This is the moving part of a cryopump's relief valve. It seals the vessel under vacuum and lets gas out when the pump warms up. The valve lies level; distances are outward from the seat's mouth.
- Seat, in stainless steel: 45° cone, 21.7 mm across at the mouth, narrowing to a 17.5 mm throat whose floor is at −4 mm. The port behind is 13 mm.
- Chamber outside the seat: 31 mm bore.
- Lid: inner face at 10 mm, outer face at 19 mm, with a 4.0 mm guide hole on the axis.
- Seal: 14 × 2.5 mm FKM O-ring, carried by this part and not to be blown off.
- Spring: 6.6 mm inside, 7.8 mm outside, pressing on the lid. It gives 3.4 N at 8.5 mm length and must not go below 5 mm.
- Atmosphere closes the valve with about 26 N.
- Must reseat unaided after every warm-up.
- 300 a year.

The poppet must carry its seal, stay straight and stop before the spring is overpressed. All its faces are round on one axis, so it is turned in one piece from 304 bar, which withstands damp released gas.

The O-ring sits in a groove with a 14.4 mm root, stretched about 3%. The lip in front is 17.0 mm across, just beyond the middle of the cord at 16.9 mm, so the gas can't push the ring off. The nose is 3.7 mm long and clears the throat's floor by 0.3 mm.

Behind it is a 24 mm disc, 1.5 mm thick. It overlaps the seat's mouth, so metal stops the poppet before the O-ring can be crushed.

A 6 mm shoulder centres the spring and meets the lid 3.5 mm from that stop, with the spring at 5 mm. The 3.92 mm stem runs through all 9 mm of the lid and stands out at least 3 mm.

The model, in OpenSCAD:

```openscad
// Poppet.

$fn = 96;

RELIEF_L = 25;
SEAT = 9;
THROAT_D = 17.5;
POPPET_NOSE = 3.7;
POPPET_ROOT = 14.4;
POPPET_GROOVE = 2.65;
POPPET_T = 1.5;
POPPET_LIFT = 3.5;
STEM_D = 4;
LID_T = 3;
LID_SPIGOT = 6;
RELIEF_SPRING_FITTED_LENGTH = RELIEF_L - LID_SPIGOT - SEAT - POPPET_T;  // 3.4 N: lifts at 13 kPa

top = RELIEF_L + LID_T + 3 - SEAT;
chamfer = 0.5;

nose_r = (THROAT_D - 0.5) / 2;
root_r = POPPET_ROOT / 2;
flange_r = 24 / 2;
shoulder_r = 6 / 2;
shoulder_z = POPPET_T + RELIEF_SPRING_FITTED_LENGTH - POPPET_LIFT;
stem_r = (STEM_D - 0.08) / 2;

module poppet() {
    rotate_extrude()
        polygon([
            [0, -POPPET_NOSE],
            [nose_r - chamfer, -POPPET_NOSE],
            [nose_r, -POPPET_NOSE + chamfer],
            // its lip stands higher than the middle of the O-ring's cord
            [nose_r, -POPPET_GROOVE],
            [root_r, -POPPET_GROOVE],
            [root_r, 0],
            [flange_r, 0],
            [flange_r, POPPET_T],
            [shoulder_r, POPPET_T],
            [shoulder_r, shoulder_z],
            [stem_r, shoulder_z],
            [stem_r, top - chamfer],
            [stem_r - chamfer, top],
            [0, top]
        ]);
}

poppet();
```
